On top of a wearer's shoulder, a steel tongue carries the hinge of an arm exoskeleton. This part hides the tongue and its screws from hair, sleeves and hands. Datum: the hinge axis, at the tongue's underside.

- Tongue: 2.66 mm thick, round end of 20.5 mm radius about the axis, widening to 70 mm at 70.8 mm outboard, where it folds down by 77° round an inner radius of 4 mm.
- On the tongue, three button heads, 7.6 mm across and 2.2 high, on a 15.5 mm radius, one of them outboard.
- Midway between them, three 3.4 mm holes on a 14 mm radius, with M3 threads beneath.
- A pin and clip in the tongue's 18 mm centre hole.
- The drum cover below is 77 mm wide, and its top ends 0.3 mm below the tongue's underside. Its outer face is 89 mm outboard at datum height and leans 13° inboard going up; the two should look like one piece.
- Removable with a hexagon key. 150 a year.

Nothing loads this cover but knocks, so it is printed in PETG, upside down with its visible top on the bed.

It is a tapered tongue, 8 mm thick, from 77 mm wide at the outer end to a 24 mm radius round the hinge. The outer end leans by the same 13° as the drum cover's face, so the two run flush. The upper edge is bevelled over the last 2 mm.

Underneath, a pocket as deep as the steel takes the tongue with 0.3 mm round it, so the cover's lower edge ends level with the tongue's underside. The pocket runs on past the fold to leave room for the bend. Deeper recesses clear the three button heads, by 0.5 mm in height and 0.6 mm all round, and the pin's clip.

Three countersunk M3 screws go through cover and tongue into the threads below. More than 3 mm of plastic lies between their heads and the steel.

The part in FreeCAD (millimetres):

```python
"""Top cover."""

import math
import FreeCAD as App
import Part
from FreeCAD import Vector


def sin(degrees):
    return math.sin(math.radians(degrees))


def cos(degrees):
    return math.cos(math.radians(degrees))


def tan(degrees):
    return math.tan(math.radians(degrees))


def polar(radius, angle):
    return radius * cos(angle), radius * sin(angle)


SLOPE = 13  # degrees by which the drum cover's face leans from the hinge axis
T = 2.66
BRACKET_BEND_R = 4
GAP = 0.3
CLEAR = {3: 3.4, 4: 4.5, 5: 5.5}
SINK_D = 6.72  # ISO 10642 M3
HOUSING_LIP_D = 18
TOP_SCREWS = [polar(14, 90 + 120 * k) for k in range(3)]
HOUSING_SCREWS = [polar(15.5, 30 + 120 * k) for k in range(3)]
BRACKET_W = 70
BRACKET_TOP = 74
BRACKET_NOSE = 20.5
COVER_T, COVER_W, COVER_EDGE = 12, 77, 3
TOP_T, TOP_NOSE, TOP_EDGE = 8, 24, 2


def outline(corners, z):
    """A closed wire at height z through corners (x, y, radius), each of them rounded."""
    points = [Vector(x, y, z) for x, y, radius in corners]
    arcs = []
    for i, (x, y, radius) in enumerate(corners):
        point = points[i]
        back = (points[i - 1] - point).normalize()
        ahead = (points[(i + 1) % len(points)] - point).normalize()
        half = back.getAngle(ahead) / 2
        setback = radius / math.tan(half)
        middle = (back + ahead).normalize() * (radius / math.sin(half) - radius)
        arcs.append((point + back * setback, point + middle, point + ahead * setback))
    edges = []
    for arc, following in zip(arcs, arcs[1:] + arcs[:1]):
        edges.append(Part.Arc(*arc).toShape())
        edges.append(Part.LineSegment(arc[2], following[0]).toShape())
    return Part.Wire(edges)


def both_sides(half):
    """Corners on the +y side, and their mirror images."""
    return [*half, *[(x, -y, *rest) for x, y, *rest in half[::-1] if y]]


def nose(corner, centre, radius):
    """The corner on the x axis whose rounding is the circle about centre, reached by a tangent from corner."""
    reach = math.hypot(centre - corner[0], corner[1])
    taper = math.asin(corner[1] / reach) - math.asin(radius / reach)
    return centre + radius / math.sin(taper), 0, radius


BRACKET_BEND = 90 - SLOPE
BEND_BACK = BRACKET_BEND_R * tan(BRACKET_BEND / 2)


def tapered(length, width, radius):
    """A tongue from a straight edge at y = -length to a round end about the origin."""
    x, y = polar(radius, math.degrees(math.atan2(-length, width / 2) + math.acos(radius / math.hypot(length, width / 2))))
    sides = Part.makePolygon([Vector(-x, y, 0), Vector(-width / 2, -length, 0), Vector(width / 2, -length, 0), Vector(x, y, 0)])
    end = Part.Arc(Vector(x, y, 0), Vector(0, radius, 0), Vector(-x, y, 0)).toShape()
    return Part.Face(Part.Wire(sides.Edges + [end]))


def top_cover_plan(z, edge):
    """Its outer end is flush with the drum cover's face."""
    length = BRACKET_TOP + (T + COVER_T) / cos(SLOPE) - z * tan(SLOPE)
    corner = (edge - length, COVER_W / 2 - edge * 0.8, COVER_EDGE - edge / 2)
    shoulder = (15 - length, COVER_W / 2 - edge, 30)
    corners = both_sides([corner, shoulder, nose(shoulder, 0, TOP_NOSE - edge)])
    return outline([(-y, x, radius) for x, y, radius in corners], z)


pocket = BRACKET_TOP + T + 1.5
cover = Part.makeLoft([top_cover_plan(0, 0), top_cover_plan(TOP_T - TOP_EDGE, 0), top_cover_plan(TOP_T, TOP_EDGE)], True, True)

width = BRACKET_W + 2 * GAP
tongue = tapered(BRACKET_TOP - BEND_BACK, width, BRACKET_NOSE + GAP).extrude(Vector(0, 0, T))
bend = Part.makeBox(width, pocket - BRACKET_TOP + BEND_BACK, T, Vector(-width / 2, -pocket, 0))
cover = cover.cut(tongue.fuse(bend).removeSplitter())

# room for the pin's clip and the three button heads
cover = cover.cut(Part.makeCylinder(HOUSING_LIP_D / 2 - 1, T + 2.7))
for x, y in HOUSING_SCREWS:
    cover = cover.cut(Part.makeCylinder(4.4, T + 2.7, Vector(x, y, 0)))

sink = (SINK_D - CLEAR[3]) / 2
for x, y in TOP_SCREWS:
    cover = cover.cut(Part.makeCylinder(CLEAR[3] / 2, TOP_T, Vector(x, y, 0)))
    cover = cover.cut(Part.makeCone(CLEAR[3] / 2, SINK_D / 2, sink, Vector(x, y, TOP_T - sink)))

result = cover.removeSplitter()
Part.show(result)
```
